A gear housing hangs under a steel head. Its side bars lie 20 mm lower than its main seat, so screws pulling on them would bend the housing unless the gap is filled.

- Below: the flat top of an aluminium bar, 100 mm long and 50 mm wide, between the housing's end plates. M8 screws hold its ends through 9 mm holes in those plates, so it can sit up to 0.5 mm high or low.
- Above: a steel seat that covers only the middle 60 mm of the bar's length, and 29 mm of its width from the inner edge.
- Two M8 screws pass through, 26 mm apart about the middle and 15 mm from the inner edge. Each clamps with about 12 kN.
- The part must not wedge between the end plates, 100 mm apart.
- Weight counts, as the ram lifts it.
- Four per machine, 48 a year.

Only the height matters here, so the part is a plain block of 6061 aluminium, sawn from bar and faced to 20 mm. Facing both sides makes them parallel. That alone doesn't keep the housing straight, as the bar can sit up to 0.5 mm high or low. So leave the bar's end screws slack until the main seat and the two screws through the block are tight. The bar then settles against the block, and its end screws are tightened last.

It is 90 mm long and 50 mm wide. The width matches the bar, and the length leaves 5 mm at each end plate, so it can't wedge there.

The seat above touches less than the whole block: 60 x 29 mm less two holes is about 1,600 mm². Two screws at 12 kN press on that with 15 MPa, far below what the alloy bears, so steel would only add weight.

The two 9 mm holes stand 15 mm from the inner edge, which puts them about midway across the part of the block that is actually clamped.

The part in OpenSCAD (millimetres):

```openscad
// Gearbox spacer. The origin is the middle of its underside, and its inner edge lies at -Y.

$fn = 96;

clear_8 = 9;
worm_half = 60;
head_pad_t = 5;  // pads under the head, milled in one plane after welding, carry every bearing housing
housing_top = worm_half - head_pad_t;
cheek_up = 35;
gearbox_bar_y = 125;
spacer = [90, 50, housing_top - cheek_up];
spacer_y = gearbox_bar_y;
spacer_screw_x = 13;
spacer_screw_y = 115;
eps = 0.1;

module holes(diameter, points, depth) {
    for (point = points)
        translate([point[0], point[1], -eps])
            cylinder(d = diameter, h = depth + 2 * eps);
}

difference() {
    translate([-spacer[0] / 2, -spacer[1] / 2, 0])
        cube(spacer);
    holes(clear_8, [for (i = [-1, 1]) [i * spacer_screw_x, spacer_screw_y - spacer_y]], spacer[2]);
}
```
